Loose leads pass close by a spinning brake inside a servo motor and must never touch it. Heights are from the brake's pole face, positive towards the stator; angles are about the shaft.

Fixed parts:
- brake body, 41 across, from 0 back to -20;
- three screw heads, 5.5 across, on a 47 circle at 90, 210 and 330°, from -17.5 to -14.5;
- housing bore, 54.4 up to -1 and 62 beyond;
- stator insulation, within 40 across, from 11.8 on.

Turning parts:
- armature, 40 across, from 0.2 to 2.2;
- hub, 32 across, up to 5; then only the shaft, as far as the motor's rotor, 34.8 across, from 16.8 on.

Three leads of 1.6 must be held near 128° and two of 0.9 near 52°, about 25 from the axis, in line with their exits. The rest of the space outside stays free for spare lead. The piece goes on last before the stator, from the stator's side and over the rotor, in one set position. Heat near the winding is about 130 °C. 3,000 a year.

A thin stepped sleeve with two eyes is moulded in one shot, and PPS with glass keeps its shape at 130 °C. Everything is drafted for a plain two-plate mould parted under the eyes.

The wide part slides over the brake and is glued there. It is 44.4 across outside and 41.2 inside, so the armature turns with about 0.6 to spare all round, and 5 mm stays free for leads between guard and housing.

In front of the armature the wall narrows at 45° to a nose 36.4 inside, which covers the shaft in front of the hub and still passes over the rotor with about 0.7 to spare all round. It ends at 11, just short of the stator's insulation. Both bends are rounded for the leads that lie outside. So are both rims of each eye, by 0.25, since the leads can chafe on square ones; the 0.3 between hole and sleeve just leaves room for that.

Three notches in the rear edge, 5.8 wide and 2.5 long, drop over the screw heads. They stop the guard at the right depth and hold its angle; the eyes show which of the three ways round is right. The eyes are 4.4 across, since three leads of 1.6 need 3.5.

CAD program (CadQuery, mm):

```python
"""Lead guard."""

import math
import cadquery as cq

DRAFT = 1
LEAD_IN = 0.5
EDGE_BREAK = 0.3
BRAKE_ANGLE = 90
BRAKE_D = 41
GUARD_D, GUARD_SEAT, GUARD_LAP, GUARD_DRAFT = 44.4, BRAKE_D + 0.2, 17, 0.75
GUARD_KNEE, GUARD_BORE, GUARD_WALL, GUARD_TIP = 3, 36.4, 1.3, 11
GUARD_INNER_R, GUARD_OUTER_R = 0.8, 2.1  # at both bends of the wall
GUARD_NOTCH_W, GUARD_NOTCH_L = 5.8, 2.5  # the brake's screw heads stop and clock it
GUIDE_R, GUIDE_ANGLE, GUIDE_HOLE, GUIDE_D, GUIDE_T = 24.7, 38, 4.4, 7, 1.6  # two eyes hold the stator's leads in line with their exits, inside the housing's 54.4 bore
GUIDE_RIM_R = 0.25  # on both rims of each eye, against chafing; the sleeve is 0.3 from the hole


def tan(angle):
    return math.tan(math.radians(angle))


def polar(radius, angle):
    return radius * math.cos(math.radians(angle)), radius * math.sin(math.radians(angle))


def section(*corners):
    """Half a section to revolve about z: corners (diameter, z), or (diameter, z, fillet)."""
    points = [(c[0] / 2, c[1]) for c in corners]
    half = cq.Sketch().polygon(points + points[:1])
    for d, z, radius in (c for c in corners if len(c) == 3):
        half = half.vertices(cq.selectors.NearestToPointSelector((d / 2, z, 0))).fillet(radius).reset()
    return half


GUIDES = [polar(GUIDE_R, 90 + side * GUIDE_ANGLE) for side in (1, -1)]  # power, signal
GUARD_SPREAD = 2 * tan(GUARD_DRAFT)
GUARD_MOUTH, GUARD_NECK = GUARD_SEAT + GUARD_LAP * GUARD_SPREAD, GUARD_KNEE + (GUARD_SEAT - GUARD_BORE) / 2
GUARD_ROOM = [(GUARD_MOUTH + 2 * EDGE_BREAK, -GUARD_LAP), (GUARD_MOUTH, EDGE_BREAK - GUARD_LAP), (GUARD_SEAT - GUARD_KNEE * GUARD_SPREAD, GUARD_KNEE, GUARD_INNER_R),
              (GUARD_BORE, GUARD_NECK, GUARD_OUTER_R), (GUARD_BORE - (GUARD_TIP - GUARD_NECK) * GUARD_SPREAD, GUARD_TIP)]

nose_d = GUARD_BORE + 2 * GUARD_WALL
outside = section((0, -GUARD_LAP), (GUARD_D - GUARD_LAP * GUARD_SPREAD, -GUARD_LAP), (GUARD_D, 0), (GUARD_D - GUARD_KNEE * GUARD_SPREAD, GUARD_KNEE, GUARD_OUTER_R),
                  (nose_d, GUARD_NECK + LEAD_IN, GUARD_INNER_R), (nose_d - (GUARD_TIP - GUARD_NECK) * GUARD_SPREAD, GUARD_TIP), (0, GUARD_TIP))
room = section((0, -GUARD_LAP), *GUARD_ROOM, (0, GUARD_TIP))

eyes = cq.Workplane("XY").pushPoints(GUIDES).circle(GUIDE_D / 2).extrude(GUIDE_T, taper=DRAFT)
holes = cq.Workplane("XY").pushPoints(GUIDES).circle(GUIDE_HOLE / 2).extrude(GUIDE_T, taper=-DRAFT)
notches = (
    cq.Workplane("XY", origin=(0, 0, -GUARD_LAP))
    .polarArray(GUARD_D / 2, BRAKE_ANGLE, 360, 3)
    .rect(GUARD_NOTCH_W, GUARD_NOTCH_W)
    .extrude(GUARD_NOTCH_L, taper=DRAFT)
)

guard = (
    cq.Workplane("XZ")
    .placeSketch(outside)
    .revolve(360, (0, 0, 0), (0, 1, 0))
    .union(eyes)
    .cut(cq.Workplane("XZ").placeSketch(room).revolve(360, (0, 0, 0), (0, 1, 0)))
    .cut(holes)
    .edges("%CIRCLE")
    .filter(lambda e: math.isclose(e.Length(), math.pi * GUIDE_HOLE, rel_tol=0.02))  # the draft makes the front rims 1.3 % longer
    .fillet(GUIDE_RIM_R)
    .cut(notches)
)

result = guard
```
